This part joins the turning chuck and the edge sensor of a wafer prealigner.

Sizes in mm from its centre, x lengthwise:
- Four corner posts below, 34 square, under a 340 x 240 outline; M8 bolts at (±145.5, ±103.5).
- Spindle housing above, pilot 34, at (-49.5, 45).
- Sensor tower's tongue, 64 x 42.94, sliding 20 along y = 45 from x = 111.
- Motor through it, 40 square, at (-80, 87), adjustable by 4 in y.
- Lift stand above at (-49.5, 9.5); cylinder below at (-49.5, -18), rod 8.
- Column posts above at x -106.5 and -1.5, y -26 and 100.
- Connector plate 41 x 113 at (130.5, -36.5); power insert 21 square at (118.5, 93.5).
- Switch access at (-127, -54).
- M5 air ports at x 162, y -70, -47.5, -25, -2.5, fitted from both sides.
- Valves and boards below.
- At most 1.7 kg, carrying 5. Cleanroom, 300 a year.

The sensor measures from the spindle's axis, so one stiff piece should carry both. It is a 12 mm plate of aluminium 6061-T6, milled and black anodised.

The 34 mm spindle bore and the tower's slot are finished in one holding, which keeps the slot's long sides in line with the spindle. The slot is 84 x 43 mm. That leaves the tongue 0.06 mm of side play and 20 mm of travel, with the slot's ends as stops. The motor's window, 42 x 45 mm, clears the motor over its whole adjustment.

Pockets 9 mm deep take out 23,300 mm² x 9 mm x 2.7 g/cm³ = 570 g and bring the plate to about 1.6 kg. They are cut from below, so a closed 3 mm skin remains on the wafer's side. Round the screws the plate keeps its full thickness. Most threads for the parts hung below can therefore be blind. The air ports are threaded right through, so one hole takes a fitting from each side.

The part in FreeCAD (millimetres):

```python
"""Deck."""

import FreeCAD as App
import Part
from FreeCAD import Vector
from math import cos, radians, sin

UP = Vector(0, 0, 1)
DOWN = Vector(0, 0, -1)
BOTH = (-1, 1)
PITCH = {2: 0.4, 2.5: 0.45, 3: 0.5, 4: 0.7, 5: 0.8, 6: 1, 8: 1.25}
CLEAR = {2: 2.4, 2.5: 2.9, 3: 3.4, 4: 4.5, 5: 5.5, 8: 9}
SUNK = {3: 6, 4: 8, 5: 9.5}
EDGE = 0.4  # chamfer of machined edges that show
SHEET = 1
DOWEL_D, REAM_STOCK = 3, 0.1  # ISO 2338 m6 pins in H7 holes
DOWEL_L = 12
DOWEL_DEPTH = DOWEL_L / 2 + 0.5
BASE_L, BASE_W, BASE_R = 340, 240, 9
DECK_T = 12
MOUNT_X = 145.5
JACK_X = 160.5
MOUNT_Y = 103.5
JACK_BORE = 12.5
DECK_SCREW_X, DECK_SCREW_YS, DECK_SUNK = 152.5, (94, 113), 6
SPARE_HOLES = [(-162, 10), (-162, 77.5)]
BOTTOM_SCREWS = [(x, s * 114.5) for x in (-127.5, 0, 127.5) for s in BOTH]
ACCESS, ACCESS_W, ACCESS_L = (-127, -54), 27, 92
ACCESS_SCREWS = [(0, s * 40.5) for s in BOTH]
POCKET_DEPTH, UNDER_SUNK = 9, 5
DECK_POCKETS = [(-38, -75, 142, 68), (-139, 40, 32, 76), (90, -68, 30, 86), (47, 45, 52, 96), (-6, -4, 46, 16),
                (-93, 13, 44, 40), (-111, 59, 16, 42), (2, 66, 30, 24)]  # middle, length, width
COLUMN = (-54, 37)
COLUMN_W = 118
COLUMN_L = 148
PILLAR_W, PILLAR_L = 11, 20
PILLAR_X, PILLAR_Y = COLUMN_W / 2 - SHEET - PILLAR_W / 2, COLUMN_L / 2 - SHEET - PILLAR_L / 2
PILLAR_SCREWS = [(0, s * 5) for s in BOTH]
DUCT, DUCT_D = (-24, -18), 6  # where the suction hose rises to the cap
AXIS, WAFER_R = (-49.5, 45), 150
PILOT_D = 34
HOUSING_SCREW_R = 25
BELT_CENTRES, MOTOR_ANGLE = 52, 126
MOTOR = (AXIS[0] + BELT_CENTRES * cos(radians(MOTOR_ANGLE)), AXIS[1] + BELT_CENTRES * sin(radians(MOTOR_ANGLE)))
MOTOR_W = 40
TENSION_TRAVEL = 4
MOTOR_PLATE_SCREWS = [(s * 36.5, y) for s in BOTH for y in (3, 19)]
CABLE_HOLE, CABLE_HOLE_D = (-20, 92), 22
BRIDGE_SCREWS = [(s * 46, 0) for s in BOTH]
LIFT = (AXIS[0], -18)
CARRIAGE_T = 22
PUSH_ROD_HOLE = 12
GUIDE_H = 13
STAND_T = 9
STAND_SCREWS = [(s * 11, 0) for s in BOTH]
RAIL_Y = LIFT[1] + CARRIAGE_T / 2 + GUIDE_H
RAIL_SEAT = 1
STAND_DOWELS = [(s * 4.5, 0.5) for s in BOTH]
STAND = (LIFT[0], RAIL_Y - RAIL_SEAT + STAND_T / 2)
CYLINDER_HOLES = 10
BEAM = (AXIS[0] + WAFER_R, AXIS[1])
SLOT_X = 20.5
SLOT_L = 84
SLOT_W = 43
SLOT_R = 5
CLAMP_SCREWS = [(x, s * 29) for x in (4, 37) for s in BOTH]  # two rows, so that the slackened tower can't cock
PANEL, PANEL_W, PANEL_L = (130.5, -36.5), 41, 113
PANEL_SCREWS = [(0, s * 52) for s in BOTH]
POWER = (118.5, 93.5)
POWER_INSERT = 21
POWER_SCREWS = [(s * 15, 0) for s in BOTH]
EARTH_SCREWS = [(86, 106), (115, -103)]  # for the socket's earth, and for the strap to the stud
TIE_POSTS = [(16, 92), (80, 92), (98, -6), (-92, -27), (-18, -27), (-4, 24), (38, -109)]
BOARD = (47, 45)
BOARD_HOLES = (22, 56)
PORT_X, PORT_Y, PORT_PITCH = 162, -70, 22.5
PORTS = [(PORT_X, PORT_Y + k * PORT_PITCH) for k in range(4)]  # exhaust, air, vacuum, vent
MANIFOLD = (55, -66)
MANIFOLD_SCREWS = [(s * 10, s * 31.5) for s in BOTH]
FILTER = (6, -4)
FILTER_SCREWS = [(-15, s * 14) for s in BOTH]
BRACKET_SCREWS = [(-18, s * 14) for s in BOTH]


def corners(x, y):
    return [(x, y), (-x, y), (-x, -y), (x, -y)]


def ring(radius, count, first=0):
    return [(radius * cos(radians(first + k * 360 / count)), radius * sin(radians(first + k * 360 / count))) for k in range(count)]


def level(points, z, about=(0, 0)):
    """Plan points round a centre, at a height."""
    return [(about[0] + x, about[1] + y, z) for x, y in points]


def slab(width, length, height, radius, at=(0, 0)):
    """A rectangle with round corners, extruded up from z = 0."""
    box = Part.makeBox(width, length, height, Vector(at[0] - width / 2, at[1] - length / 2, 0))
    return box.makeFillet(radius, [e for e in box.Edges if e.BoundBox.ZLength > height / 2])


def drill(part, points, way, diameter, depth):
    """Holes into a face that looks along way."""
    return part.cut([Part.makeCylinder(diameter / 2, depth, Vector(*p) - way * depth, way) for p in points])


def tap(part, points, way, size, depth):
    """Blind threads, drilled two pitches deeper."""
    part = drill(part, points, way, size - PITCH[size], depth + 2 * PITCH[size])
    return drill(part, points, way, size, depth)


def counterbore(part, points, way, size, sunk, depth):
    part = drill(part, points, way, CLEAR[size], depth)
    return drill(part, points, way, SUNK[size], sunk)


def dowel_holes(part, points, way, depth, diameter=DOWEL_D):
    """Blind reamed holes, drilled a little deeper."""
    part = drill(part, points, way, diameter - REAM_STOCK, depth + 0.6)
    return drill(part, points, way, diameter, depth)


PILLARS = [(COLUMN[0] + x, COLUMN[1] + y) for x, y in corners(PILLAR_X, PILLAR_Y)]
HOUSING_SCREWS = ring(HOUSING_SCREW_R, 3, MOTOR_ANGLE + 60)

deck = slab(BASE_L, BASE_W, DECK_T, BASE_R)
deck = deck.makeChamfer(EDGE, [e for e in deck.Edges if e.BoundBox.ZLength < DECK_T / 2])
for x, y, length, width in DECK_POCKETS:
    deck = deck.cut(slab(length, width, POCKET_DEPTH, 6, (x, y)))
deck = deck.cut(slab(SLOT_L, SLOT_W, DECK_T, SLOT_R, (BEAM[0] + SLOT_X, BEAM[1])))
deck = deck.cut(slab(PANEL_W - 4, PANEL_L - 22, DECK_T, 3.5, PANEL))
deck = deck.cut(slab(ACCESS_W - 7, ACCESS_L - 26, DECK_T, 5, ACCESS))
deck = deck.cut(slab(MOTOR_W + 2, MOTOR_W + TENSION_TRAVEL + 1, DECK_T, 5, MOTOR))
deck = deck.cut(slab(POWER_INSERT + 2, POWER_INSERT + 2, DECK_T, 3.5, POWER))
deck = drill(deck, [(*AXIS, DECK_T)], UP, PILOT_D, DECK_T)
deck = drill(deck, [(*LIFT, DECK_T)], UP, PUSH_ROD_HOLE, DECK_T)
deck = drill(deck, [(*CABLE_HOLE, DECK_T)], UP, CABLE_HOLE_D, DECK_T)
deck = drill(deck, [(*DUCT, DECK_T)], UP, DUCT_D, DECK_T)
deck = drill(deck, level(corners(MOUNT_X, MOUNT_Y), DECK_T), UP, CLEAR[8], DECK_T)
deck = drill(deck, level(corners(JACK_X, MOUNT_Y), DECK_T), UP, JACK_BORE, DECK_T)
deck = counterbore(deck, [p for y in DECK_SCREW_YS for p in level(corners(DECK_SCREW_X, y), DECK_T)], UP, 5, DECK_SUNK, DECK_T)
deck = counterbore(deck, [p for at in PILLARS for p in level(PILLAR_SCREWS, 0, at)] + level(STAND_SCREWS, 0, STAND),
                   DOWN, 4, UNDER_SUNK, DECK_T)
deck = dowel_holes(deck, level(STAND_DOWELS, DECK_T, STAND), UP, DOWEL_DEPTH)
# Through threads; the four M5 ports take a fitting from each side
deck = drill(deck, level(PORTS, DECK_T), UP, 5, DECK_T)
deck = drill(deck, level(SPARE_HOLES, DECK_T) + level(ACCESS_SCREWS, DECK_T, ACCESS) + level(HOUSING_SCREWS, DECK_T, AXIS),
             UP, 4, DECK_T)
deck = drill(deck, level(POWER_SCREWS, DECK_T, POWER) + level(PANEL_SCREWS, DECK_T, PANEL)
             + level(corners(CYLINDER_HOLES, CYLINDER_HOLES), DECK_T, LIFT), UP, 3, DECK_T)
# Blind threads for all else that hangs below
deck = tap(deck, level(MOTOR_PLATE_SCREWS, 0, MOTOR) + level(BRIDGE_SCREWS, 0, AXIS) + level(CLAMP_SCREWS, 0, BEAM)
           + level(MANIFOLD_SCREWS, 0, MANIFOLD) + level(EARTH_SCREWS, 0), DOWN, 4, 8.3)
deck = tap(deck, level(BOTTOM_SCREWS, 0) + level(corners(*BOARD_HOLES), 0, BOARD) + level(FILTER_SCREWS, 0, FILTER)
           + level(BRACKET_SCREWS, 0, ACCESS) + level(TIE_POSTS, 0), DOWN, 3, 7)

result = deck.removeSplitter()
Part.show(result)
```
